- Closes the bottom of a transport case for a camera drone. Datum: centre of the case, x along the rear wall, y to the rear.
- Edges sit in profile slots 5.5 mm wide and 13.5 deep, whose bottoms are 1,053 mm apart in x and 923 in y.
- Two wheel housings, 64 mm wide, at x = ±305, reach in from y = 470 to y = 398, where their upright corners are rounded to 4 mm. Each has two 4 mm rivets, 41 mm either side of its centre, at y = 390.
- Corner fittings: 4 mm rivets at (±503, ±454.5) and (±519.5, ±438).
- Two feet with M6 screws at (±440, -400).
- Carries a 7 kg aircraft through foam, with 3 g jolts (206 N). Each foot takes about 86 N of the standing case.
- Carried in vans and set down on wet ground.
- 60 a year.

The slots and fittings settle most of this panel; what remains is a light, stiff board that holds rivets. I use 5 mm plywood, routed and drilled in one flat job, then painted against damp.

The 5 mm board leaves 0.5 mm in the slot for glue. At 1,052 x 922 mm it also leaves 0.5 mm at each edge, so the profiles close up before the board jams.

Two notches, 65 mm wide, run in from the rear edge to y = 397.5. They clear each housing by 0.5 mm at its sides and front. Their inner corners have a 4 mm radius, which a router can cut.

Twelve holes of 4.1 mm take the rivets, and two of 6.5 mm take the foot screws. Nothing else is cut out, so the area under the aircraft stays whole.

The part in CadQuery (millimetres):

```python
"""Floor panel."""

import cadquery as cq

CASE_L, CASE_W = 1070, 940
PANEL = 5  # faced birch plywood
PROFILE = 8.5
CUT_GAP = 0.5  # left at sawn and routed ends
PANEL_INSET = PROFILE + CUT_GAP
RIVET_HOLE = 4.1
RIVET_LINE = 15.5  # from a profile's edge
CORNER_RIVET = 32
FLOOR_FOOT_PLACES = [(x, -400) for x in (-440, 440)]
FOOT_HOLE = 6.5
WHEEL_X = (-305, 305)
WHEEL_BOX = (64, 92, 72)  # wide, high, deep
WHEEL_FLOOR_RIVETS = [(-41, -80), (41, -80)]
WHEEL_GAP = WHEEL_BOX[0] + 2 * CUT_GAP


def spread(centres, pattern):
    return [(cx + x, cy + y) for cx, cy in centres for x, y in pattern]


FLAT_CORNER_RIVETS = [(sx * (CASE_L / 2 - a), sy * (CASE_W / 2 - b)) for sx in (-1, 1) for sy in (-1, 1)
                      for a, b in ((CORNER_RIVET, RIVET_LINE), (RIVET_LINE, CORNER_RIVET))]
FLOOR_WHEEL_RIVETS = spread([(x, CASE_W / 2) for x in WHEEL_X], WHEEL_FLOOR_RIVETS)

wheels = (
    cq.Workplane("XY")
    .pushPoints([(x, CASE_W / 2) for x in WHEEL_X])
    .rect(WHEEL_GAP, 2 * WHEEL_BOX[2] + 1)
    .extrude(PANEL)
    .edges("|Z")
    .fillet(4)
)

panel = (
    cq.Workplane("XY")
    .rect(CASE_L - 2 * PANEL_INSET, CASE_W - 2 * PANEL_INSET)
    .extrude(PANEL)
    .cut(wheels)
    .faces(">Z")
    .workplane(origin=(0, 0, 0))
    .pushPoints(FLAT_CORNER_RIVETS + FLOOR_WHEEL_RIVETS)
    .hole(RIVET_HOLE)
    .faces(">Z")
    .workplane(origin=(0, 0, 0))
    .pushPoints(FLOOR_FOOT_PLACES)
    .hole(FOOT_HOLE)
)

result = panel
```
